The servo's output shaft and last gear turn together and also drive the position sensor and limit the travel. Heights in mm from the servo's base:

- Horn: 25-tooth micro spline, Ø4.9, up to z 31.7; M2.5 screw; the case top, with a Ø5.3 hole, is at z 28.6.
- Bearings: 6 × 10 × 2.5 from z 24.7; 2 × 6 × 2.3 from z 16.3. Both must slide off.
- Driving pinion: 9 teeth, module 0.3, 20°, shift 0.7, 6.14 away, teeth z 22.15 to 24.57. Backlash 0.02, half of it here.
- Below it on that axis, a wheel of radius 4.74, z 21.25 to 22.15.
- Sensor rotor: D bore Ø1.6, flat 0.5 from centre, z 12.9 to 15.7; no play allowed.
- Stop: arc recess in the deck, its middle opposite the pinion, at radius 3.55, 1.6 wide, z 20.85 to 22.15, ends centred at ±95.6°. Stop at ±94°.

Stall is 0.61 N m with 61 N across the spline's end. 20,000 a year.

An off-centre stop, a D-shaped end and a spline on one shaft would take many cuts from bar. At 20,000 a year I mould the blank in 16MnCr5 powder, then tap, hob and case-harden it and grind the journals and stub.

The gear has 31 teeth with a shift of -0.2, to suit the 6.14 mm centres, and a 2.2 mm face for 131 N. A 6.8 mm shoulder under the upper bearing's inner ring leaves 0.05 mm of end play. The journals are 6 and 2 mm, size on size, so the bearings slide off.

The stem is 2.5 mm across. The lower bearing's 82 N bends it to about 262 MPa at the gear, and the passing wheel leaves 0.15 mm, so it can't grow. A 0.2 mm fillet eases its root.

The stop peg is part of the gear, so it can't work loose. It is 1.3 mm wide and 1.3 mm high, and it clears the recess floor by 0.2 mm. The D stub is 0.03 mm oversize, which takes the play out of the sensor drive.

The model, in CadQuery:

```python
"""Output gear. z 0 is the underside of its teeth, 22.35 above the servo's base. With stock on journals and stub, this is the blank as it is sintered: a plain rim, and the horn hole at its core size."""

import math
import cadquery as cq

LEAD_IN = 0.2
WINDOW_TOP = 18.3
MODULE = 0.3
PRESSURE_ANGLE, ROOT_R = 20, 0.1


def involute(angle):
    return math.tan(angle) - angle


OUTPUT_TEETH, OUTPUT_SHIFT, OUTPUT_BACKLASH = 31, -0.2, 0.01  # backlash: this gear's share, taken off its teeth
OUTPUT_TIP_D = MODULE * (OUTPUT_TEETH + 2 + 2 * OUTPUT_SHIFT)
TOOTH_EDGE = 0.1
BORE_EDGE = 0.15
TIP_OVERRUN = 0.03  # the gear's tooth form runs past the rim, whose own face is the tip; the spline's cylinder runs past its tooth form
GAP = 0.1
FACE_GAP = 0.15
WHEEL_GAP = 0.2
OUTPUT_PLAY = 0.05
FIRST_FACE, SECOND_FACE, THIRD_FACE, OUTPUT_FACE = 0.55, 0.5, 0.9, 2.2
WELL_WEB, BRIDGE_T = 0.4, 1
WELL_FLOOR = WINDOW_TOP + WELL_WEB
FIRST_Z = WELL_FLOOR + FACE_GAP
BRIDGE_UNDER = FIRST_Z + FIRST_FACE + FACE_GAP
SECOND_Z = BRIDGE_UNDER + BRIDGE_T
THIRD_Z = SECOND_Z + SECOND_FACE + WHEEL_GAP
OUTPUT_Z = THIRD_Z + THIRD_FACE + WHEEL_GAP
CEILING = OUTPUT_Z + OUTPUT_FACE + FACE_GAP
STOP_R = 3.55
PEG_W = 1.3
PEG_H = 1.3
PEG_ARC = 4
SPLINE_TEETH, SPLINE_D, SPLINE_ROOT_D, SPLINE_TOP, SPLINE_EDGE = 25, 4.9, 4.4, 31.7, 0.35  # 25T micro horn spline, 4.9 mm
SPLINE_CREST, SPLINE_FOOT = 0.16, 0.42  # width of a tooth
HORN_SCREW_D, HORN_DRILL, HORN_THREAD, HORN_HOLE = 2.5, 2.05, 4, 5.5  # M2.5 horn screw
UPPER_BEARING, LOWER_BEARING = (6, 10, 2.5), (2, 6, 2.3)  # MR106 and 692, open
LOWER_BEARING_Z = WELL_FLOOR - GAP - LOWER_BEARING[2]
SHOULDER_D, STEM_D, STEM_R, JOURNAL_EDGE = 6.8, 2.5, 0.2, 0.3
STUB_D, STUB_FLAT, STUB_Z = 1.6, 0.5, 13.2  # D bore of the sensor's rotor, and the end of the stub that turns it
STUB_PRESS = 0.03  # the ground stub is so much larger across its flat and its round


def level(z):
    return cq.Workplane("XY", origin=(0, 0, z))


def polar(radius, angle):
    return radius * math.cos(angle), radius * math.sin(angle)


def circles(part, d, z):
    """The round edges of diameter d at height z."""
    return part.edges("%CIRCLE").filter(lambda e: abs(2 * e.radius() - d) < 0.001 and abs(e.Center().z - z) < 0.001)


def flank(teeth, shift, tip_d, backlash):
    """One flank, as radius and angle from the tooth's middle: three points of the root fillet, then the involute."""
    pressure = math.radians(PRESSURE_ANGLE)
    pitch = MODULE * teeth / 2
    base, root, tip = pitch * math.cos(pressure), pitch - MODULE * (1.25 - shift), tip_d / 2
    thick = MODULE * (math.pi / 2 + 2 * shift * math.tan(pressure)) - backlash
    radii = [root + ROOT_R + (tip - root - ROOT_R) * k / 6 for k in range(7)]
    side = [(r, thick / (2 * pitch) + involute(pressure) - involute(math.acos(min(1, base / r)))) for r in radii]
    return [(root + rise * ROOT_R, side[0][1] + spread * ROOT_R / root) for rise, spread in ((0, 0.9), (0.3, 0.27))] + side


def toothed(teeth, side):
    """The outline of a gear with that flank; the first tooth points along +x."""
    (root, foot), (tip, crest), step = side[0], side[-1], 2 * math.pi / teeth
    outline = cq.Workplane("XY").moveTo(*polar(root, -foot))
    for middle in (k * step for k in range(teeth)):
        up = [polar(r, middle - a) for r, a in side]
        down = [polar(r, middle + a) for r, a in reversed(side)]
        if len(side) == 2:
            outline = outline.lineTo(*up[1])
        else:
            outline = outline.threePointArc(up[1], up[2]).spline(up[3:], includeCurrent=True)
        outline = outline.threePointArc(polar(tip, middle), down[0])
        if len(side) == 2:
            outline = outline.lineTo(*down[1])
        else:
            outline = outline.spline(down[1:-2], includeCurrent=True).threePointArc(down[-2], down[-1])
        outline = outline.threePointArc(polar(root, middle + step / 2), polar(root, middle + step - foot))
    return outline.close()


UPPER_JOURNAL = (CEILING - OUTPUT_PLAY - OUTPUT_Z, CEILING + UPPER_BEARING[2] - OUTPUT_Z)
LOWER_JOURNAL = (LOWER_BEARING_Z - GAP - OUTPUT_Z, LOWER_BEARING_Z + LOWER_BEARING[2] - OUTPUT_Z)
OUTPUT_ENDS = (STUB_Z - OUTPUT_Z, SPLINE_TOP - OUTPUT_Z)


def d_shape(z, grown=0):
    """The section of the rotor's bore at height z, larger by so much a side."""
    r, flat = STUB_D / 2 + grown, STUB_FLAT + grown
    half = math.sqrt(r**2 - flat**2)
    return level(z).moveTo(flat, half).threePointArc((-r, 0), (flat, -half)).close()


stock = 0

foot, top = OUTPUT_ENDS
spline_side = [(SPLINE_ROOT_D / 2, SPLINE_FOOT / SPLINE_ROOT_D), (SPLINE_D / 2, SPLINE_CREST / SPLINE_D)]
spline = (
    level(UPPER_JOURNAL[1])
    .circle(SPLINE_D / 2 + TIP_OVERRUN)
    .extrude(top - UPPER_JOURNAL[1])
    .faces(">Z")
    .edges()
    .chamfer(SPLINE_EDGE)
    .intersect(toothed(SPLINE_TEETH, spline_side).extrude(top))
)

# stub with its flat, lower journal, stem, rim, shoulder, upper journal
gear = d_shape(foot, STUB_PRESS / 2 + stock).extrude(LOWER_JOURNAL[0] - foot).faces("<Z").edges().chamfer(LEAD_IN + stock)
lower_d, upper_d = LOWER_BEARING[0] + 2 * stock, UPPER_BEARING[0] + 2 * stock
for d, (low, high) in ((lower_d, LOWER_JOURNAL), (STEM_D, (LOWER_JOURNAL[1], 0)), (OUTPUT_TIP_D, (0, OUTPUT_FACE)),
                       (SHOULDER_D, (OUTPUT_FACE, UPPER_JOURNAL[0])), (upper_d, UPPER_JOURNAL)):
    gear = gear.union(level(low).circle(d / 2).extrude(high - low))
gear = circles(gear, lower_d, LOWER_JOURNAL[0]).chamfer(BORE_EDGE)
gear = circles(gear, upper_d, UPPER_JOURNAL[1]).chamfer(JOURNAL_EDGE + stock)
gear = circles(gear, OUTPUT_TIP_D, 0).chamfer(TOOTH_EDGE)
gear = circles(gear, STEM_D, 0).fillet(STEM_R)
if not stock:
    side = flank(OUTPUT_TEETH, OUTPUT_SHIFT, OUTPUT_TIP_D + TIP_OVERRUN, OUTPUT_BACKLASH)
    gear = gear.intersect(toothed(OUTPUT_TEETH, side).extrude(top - foot, both=True))
gear = gear.union(spline)
gear = (
    gear.faces(">Z")
    .workplane(origin=(0, 0, top))
    .cskHole(HORN_DRILL if stock else HORN_SCREW_D, HORN_SCREW_D + 2 * TOOTH_EDGE, 90, depth=HORN_THREAD)
    .faces(">Z")
    .workplane(origin=(0, 0, top))
    .hole(HORN_DRILL, HORN_HOLE)
)

# stop peg, opposite the mesh
arc, inner, outer = math.radians(PEG_ARC), STOP_R - PEG_W / 2, STOP_R + PEG_W / 2
end_x, end_y = polar(STOP_R, arc)
end_x, end_y = end_x - PEG_W / 2 * math.sin(arc), end_y + PEG_W / 2 * math.cos(arc)
peg = (
    cq.Workplane("XY")
    .moveTo(*polar(inner, -arc))
    .threePointArc((inner, 0), polar(inner, arc))
    .threePointArc((end_x, end_y), polar(outer, arc))
    .threePointArc((outer, 0), polar(outer, -arc))
    .threePointArc((end_x, -end_y), polar(inner, -arc))
    .close()
    .extrude(-PEG_H)
)

result = gear.union(peg)
```
